Couples two joints of a robotic finger, so that bending the knuckle also folds the next joint.
- From the knuckle hinge, on a straight finger: one 2 mm pin sits 6 mm behind and 1 above, fixed to the hand. The other sits 4.4 palmward and 44 above, on the next segment.
- It works in 2.5 mm slots at both ends.
- The knuckle itself turns on a 2 mm pin, through 70°. The link must clear that pin all the way.
- It pulls and pushes; the worst load is about 100 N, in a closed fist with the servo stalled.
- Play at its ends shows many times larger at the fingertip.
- 600 a year, dry indoor use.

The two pins are √(10.4² + 43²) = 44.2 mm apart, which sets the length. In a 2.5 mm slot a 2 mm sheet leaves 0.25 mm on each side.

A straight link would jam. At 70° the line between its pins passes only 2.4 mm from the knuckle axis. With a half width of 1.5 mm, its edge would cut into the knuckle pin's 1 mm radius. So the link bows round that pin by less than 3 mm.

The bow adds bending: 100 N × 3 mm on a 3 × 2 mm section is 100 MPa, plus 17 MPa of direct pull. 7075-T6 aluminium carries that easily.

The outline is laser-cut. The eyes, 4.4 mm across, are drilled and reamed to 2.03 mm in a jig, because play matters more here than anywhere else. Tumbling takes off the burrs.

CAD program (build123d, mm):

```python
"""Knuckle link.

The origin is at the pin on the hand, not at the knuckle hinge. x runs to the pin on the next segment,
y toward the back of the hand on a straight finger, and z through the sheet.
"""

import math
from build123d import *

LINK_HOLE = 2.03  # reamed
LONG = 43
SHORT = 34
MIDDLE_LENGTH = 28
LINK_THICKNESS, LINK_WIDTH, LINK_EYE = 2, 3, 2.2
KNUCKLE_ANCHOR, MIDDLE_EYE = (-6, 1), (4.4, 1)  # ends of the knuckle link, each from its joint
CROSS_PIN, TIP_EYE = (-7, 0), (5, 1)  # ends of the tip link
THUMB_LENGTH = 33.5
THUMB_EYE = (5.6, 0.3)
KNUCKLE_BOW, TIP_BOW = [(5.5, 3, 7), (18, 0.3, 25)], [(9, 1, 20)]  # round the knuckle's pin, and past the other link's eye
LINKS = {
    "Knuckle link": (KNUCKLE_ANCHOR, MIDDLE_EYE, LONG, KNUCKLE_BOW),
    "Little knuckle link": (KNUCKLE_ANCHOR, MIDDLE_EYE, SHORT, KNUCKLE_BOW),
    "Tip link": (CROSS_PIN, TIP_EYE, MIDDLE_LENGTH, TIP_BOW),
    "Thumb link": (KNUCKLE_ANCHOR, THUMB_EYE, THUMB_LENGTH, KNUCKLE_BOW),
}
LOW = (Align.CENTER, Align.CENTER, Align.MIN)
Z = Vector(0, 0, 1)


def link_length(anchor, eye, segment):
    """A coupling link is as long as lets the finger stand straight."""
    return math.dist(anchor, (eye[0], eye[1] + segment))


def facing(point, way):
    """The place whose z axis points that way."""
    return Plane(Vector(point), z_dir=Vector(way)).location


def bore(mouth, way, diameter, depth, lead_in=0.0):
    """A flat-bottomed hole from its mouth inward."""
    with Locations(facing(mouth, way)):
        Cylinder(diameter / 2, depth, align=LOW, mode=Mode.SUBTRACT)
        if lead_in:
            Cone(diameter / 2 + lead_in, diameter / 2, lead_in, align=LOW, mode=Mode.SUBTRACT)


def link_outline(length, bow, width, eye):
    """A link between (0, 0) and (length, 0) that bows toward +y through the corners in bow, each (x, y, radius)."""
    with BuildSketch() as sketch:
        with BuildLine() as spine:
            path = Polyline((0, 0), *[corner[:2] for corner in bow], (length, 0), mode=Mode.PRIVATE)
            path = Wire(path.edges())
            for x, y, radius in bow:
                path = path.fillet_2d(radius, [path.vertices().sort_by_distance((x, y))[0]])
            add(path.offset_2d(width / 2))
        make_face()
        with Locations((0, 0), (length, 0)):
            Circle(eye)
    return sketch.sketch


def coupling_link_outline(anchor, eye, segment, bow):
    return link_outline(link_length(anchor, eye, segment), bow, LINK_WIDTH, LINK_EYE)


name = "Knuckle link"

with BuildPart() as link:
    extrude(coupling_link_outline(*LINKS[name]), LINK_THICKNESS, dir=Z)
    for x in (0, link_length(*LINKS[name][:3])):
        bore((x, 0, 0), Z, LINK_HOLE, LINK_THICKNESS)

result = link.part
```
